This part locates a machine axis's ball screw and carries its motor. Three a machine, 360 a year.

Distances run along the screw from the bearing cap's face.
- 0: cap, 44 mm square, 22 mm opening, four M4 screws on 28 x 28. It must clamp two 12 x 28 x 8 bearings, side by side.
- 16 to 29: lock nut, 19 across flats, with a 16.5 mm collar for the first 5 mm.
- 31 to 71: coupling, 30 mm diameter; clamp screws face up at 38 and 63.
- 80: servo motor, 60 mm square, 50 mm pilot 3 mm long, four M5 screws on a 70 circle.

The iron seat lies 32 mm below the axis, in an 80 mm channel. It has M5 threads at 10 and 52, 46 apart across, and 6 mm dowels, 8 mm high, at 10 and 70 on the centre line, true within 0.03.

Thrust: 1,440 N steady, 4,300 N peak.

Bearings and motor must share one axis, so one block holds both. I mill it from continuous-cast iron bar, which expands like its seat, and bore it from the finished foot.

The 28 mm bearing seat ends at a 3 mm shoulder with a 22 mm opening. It is 15.4 mm deep for 16 mm of bearings, so that the cap presses on the outer rings and not on the block. Rings made for pairing may each be 0.25 mm narrow, and a pair of 15.5 mm would lie 0.3 mm loose in a seat of 15.8 mm; here it still stands 0.1 mm proud. Behind it a 33 mm bore clears the coupling, and a 50 mm recess centres the motor. A window in the top, 48 x 28 mm, lets a key reach the coupling's screws. A 19 mm spanner's head, about 40 mm wide, doesn't pass it, so the lock nut is tightened with a deep socket through the 33 mm bore, before coupling and motor go on.

Four M5 screws with 40 mm of grip hold the foot. At 7 kN each and a friction of 0.15 they resist 4.2 kN, nearly three times the steady thrust; the first dowel takes the rest of a peak.

That dowel has a round hole. The second has a slot 1 mm longer than wide, pointing at the first, so an error of 0.03 mm can't jam it.

The part in build123d (millimetres):

```python
"""Motor bracket. Holds the fixed bearings at one end and the motor at the other; the screw runs along x."""

import math
from build123d import *

PITCH = {3: 0.5, 4: 0.7, 5: 0.8, 6: 1, 8: 1.25, 12: 1.75, 16: 2}
CORE = {3: 2.5, 4: 3.3, 5: 4.2, 6: 5, 8: 6.8, 12: 10.2, 16: 14}
CLEAR = {3: 3.4, 4: 4.5, 5: 5.5, 6: 6.6, 8: 9, 12: 13.5, 16: 17.5}
COUNTERBORE = {3: 6, 4: 7.5, 5: 9.5, 6: 11, 8: 14, 12: 20, 16: 25}
LEAD_IN = 0.5
DOWEL_FLOAT = 1
DOWEL_PLAY = 0.02
CENTRE_HEIGHT = 32
JOURNAL = 12
FIXED_BEARING = (JOURNAL, 28, 8)
BRACKET_LENGTH, BRACKET_WIDTH, BRACKET_BOLTS, BOLT_SPAN, BOLT_GRIP = 80, 60, (10, 52), 46, 40
COUPLING_BORE = 33
COUPLING_WINDOW = (48, 28)
BEARING_SHOULDER, WINDOW_AT, WINDOW_RADIUS, PILOT_DEPTH = 3, 22, 9, 4
BEARING_NIP = 0.6  # how far full-width outer rings stand proud of their seat, so that the cap clamps narrow ones too
MOTOR_PILOT = 50
MOTOR_CIRCLE = 70
CAP_HOLES = 28
CAP_BORE = 22
PIN = 6
PIN_SEAT = 8
BRACKET_PINS = (10, 70)
UP = (0, 0, 1)
DOWN = (0, 0, -1)
LEFT = (-1, 0, 0)
RIGHT = (1, 0, 0)
UNDER = (Align.CENTER, Align.CENTER, Align.MAX)
BOTH = (-1, 1)


def facing(point, way):
    return Plane(origin=point, z_dir=way).location


def grid(dx, dy, z=0, at=(0, 0)):
    """The corners of a rectangle; a side of 0 leaves a pair."""
    return sorted({(at[0] + i * dx / 2, at[1] + j * dy / 2, z) for i in BOTH for j in BOTH})


def polar(radius, angle):
    return radius * math.cos(math.radians(angle)), radius * math.sin(math.radians(angle))


def block(xs, ys, zs, mode=Mode.ADD):
    with Locations((sum(xs) / 2, sum(ys) / 2, sum(zs) / 2)):
        Box(abs(xs[1] - xs[0]), abs(ys[1] - ys[0]), abs(zs[1] - zs[0]), mode=mode)


def holes(points, way, d, depth):
    """Holes into the face that looks along way."""
    with Locations(*[facing(p, way) for p in points]):
        Cylinder(d / 2, depth, align=UNDER, mode=Mode.SUBTRACT)


def tapped(points, way, d, depth):
    """Blind threads, drilled three pitches deeper."""
    holes(points, way, d, depth)
    holes(points, way, CORE[d], depth + 3 * PITCH[d])


def counterbored(points, way, d, thickness, grip):
    holes(points, way, CLEAR[d], thickness)
    holes(points, way, COUNTERBORE[d], thickness - grip)


def seats(points, way, d, depth):
    """Fitting bores with a lead-in."""
    holes(points, way, d, depth)
    with Locations(*[facing(p, way) for p in points]):
        Cone(d / 2, d / 2 + LEAD_IN, LEAD_IN, align=UNDER, mode=Mode.SUBTRACT)


def dowel_seats(pair, way, d, depth):
    """A fitting bore locates the piece on the first dowel; a slot that points at the bore clocks it on the second."""
    first, second = map(Vector, pair)
    seats([first], way, d, depth)
    mouth = Plane(second, x_dir=second - first, z_dir=-Vector(way))
    with BuildSketch(mouth) as slot:
        SlotCenterToCenter(DOWEL_FLOAT, d + DOWEL_PLAY)
    extrude(slot.sketch, depth, mode=Mode.SUBTRACT)
    with BuildSketch(mouth) as lead_in:
        SlotCenterToCenter(DOWEL_FLOAT, d + DOWEL_PLAY + 2 * LEAD_IN)
    extrude(lead_in.sketch, LEAD_IN, taper=45, mode=Mode.SUBTRACT)


def ring_of(x, diameter, angles):
    return [(x, *polar(diameter / 2, a)) for a in angles]


CORNER_ANGLES = (45, 135, 225, 315)
BRACKET_DOWELS = [(x, 0, -CENTRE_HEIGHT) for x in BRACKET_PINS]


def cap_holes(x):
    return [(x, y, z) for y, z, _ in grid(CAP_HOLES, CAP_HOLES)]


half = BRACKET_WIDTH / 2
bearings = 2 * FIXED_BEARING[2]
with BuildPart() as bracket:
    block((BEARING_NIP, BRACKET_LENGTH), (-half, half), (-CENTRE_HEIGHT, half))
    holes([(0, 0, 0)], LEFT, CAP_BORE, BRACKET_LENGTH)
    seats([(BEARING_NIP, 0, 0)], LEFT, FIXED_BEARING[1], bearings - BEARING_NIP)
    holes([(BRACKET_LENGTH, 0, 0)], RIGHT, COUPLING_BORE, BRACKET_LENGTH - bearings - BEARING_SHOULDER)
    seats([(BRACKET_LENGTH, 0, 0)], RIGHT, MOTOR_PILOT, PILOT_DEPTH)
    with BuildSketch(Plane.XY.offset(half)):
        with Locations((WINDOW_AT + COUPLING_WINDOW[0] / 2, 0)):
            RectangleRounded(*COUPLING_WINDOW, WINDOW_RADIUS)
    extrude(amount=-half, mode=Mode.SUBTRACT)
    counterbored([(x, s * BOLT_SPAN / 2, half) for x in BRACKET_BOLTS for s in BOTH], UP, 5, half + CENTRE_HEIGHT, BOLT_GRIP)
    tapped(cap_holes(0), LEFT, 4, 10)
    dowel_seats(BRACKET_DOWELS, DOWN, PIN, PIN_SEAT + 1)
    tapped(ring_of(BRACKET_LENGTH, MOTOR_CIRCLE, CORNER_ANGLES), RIGHT, 5, 11)

result = bracket.part
```
